A gear motor has to turn a bent-wire crankshaft whose axis may lie up to 0.4 mm off its own. Design the piece between them.

From the gearbox's mounting face, the motor's D shaft is 5 mm long, 3 mm in diameter and 2.5 mm over the flat. A pilot boss and bracket take up the first 1 mm. The crankshaft ends in a 1.2 mm wire pin, parallel to the shaft at 3 mm radius. Its tip comes to 2.2 mm from the mounting face, and a soft collar on the pin begins at 5.3 mm.

The piece must stay on the shaft without a screw, and the pin must enter endwise when the motor unit is slid into place. Torque is 4 mN·m in walking and 29 mN·m at stall, in both directions, at 50 rpm without lubricant. Quantity: 1,000 a year.

A fixed hole for the pin would force the two axes into line. A radial slot drives the pin sideways and leaves it free to move in and out, so the disc has one.

The slot is 1.3 mm wide, 0.1 mm more than the wire, and open at the rim. Its inner end is centred at 2.6 mm radius, which gives the pin its 0.4 mm. At stall the pin presses with 29/3, or 10 N, over about 2.2 mm of length, since the 0.3 mm chamfers on the slot and on the wire's tip take no load: roughly 4 MPa, easy for acetal, which also runs dry on steel.

The disc is 9 mm across and 3 mm thick, to fit between bracket and collar. The D bore is 0.05 mm under the shaft's size and holds by its press fit. Its flat faces the slot, which leaves about 1 mm of wall between them; turned the other way only half of that would remain. Moulding forms bore and slot together. Chamfers of 0.3 mm lead in the shaft on one face and the pin on the other.

The part in CadQuery (millimetres):

```python
"""Drive dog. Pressed on the gear motor's shaft from z = 0, the face that ends up 2 mm from the gearbox's mounting face; the crank pin enters the slot from the other face"""

import cadquery as cq

THROW = 3
DOG_D, DOG_T = 9, 3
DOG_SLOT, DOG_FLOAT = 1.3, 0.4
DOG_PRESS = 0.05
DOG_LEAD_IN = 0.3
SHAFT_D = 3
SHAFT_FLAT = 2.5


def d_section(grow=0.0):
    """The gear motor's 3 mm D shaft, its flat toward +x."""
    return (
        cq.Sketch()
        .circle(SHAFT_D / 2 + grow)
        .push([(SHAFT_FLAT + grow, 0)])
        .rect(SHAFT_D, SHAFT_D, mode="s")
        .reset()
    )


slot = (
    cq.Workplane("XY")
    .center(DOG_D / 2, 0)
    .slot2D(2 * (DOG_D / 2 - (THROW - DOG_FLOAT)) + DOG_SLOT, DOG_SLOT)
    .extrude(DOG_T)
)
bore = cq.Workplane("XY").placeSketch(d_section(-DOG_PRESS / 2)).extrude(DOG_T)

result = (
    cq.Workplane("XY")
    .circle(DOG_D / 2)
    .extrude(DOG_T)
    .cut(slot)
    .faces(">Z")
    .edges()
    .chamfer(DOG_LEAD_IN)
    .cut(bore)
    .faces("<Z")
    .edges(
        cq.selectors.BoxSelector(
            (-SHAFT_D / 2, -SHAFT_D / 2, -1),
            (SHAFT_D / 2, SHAFT_D / 2, 1),
            boundingbox=True,
        )
    )
    .chamfer(DOG_LEAD_IN)
)
```
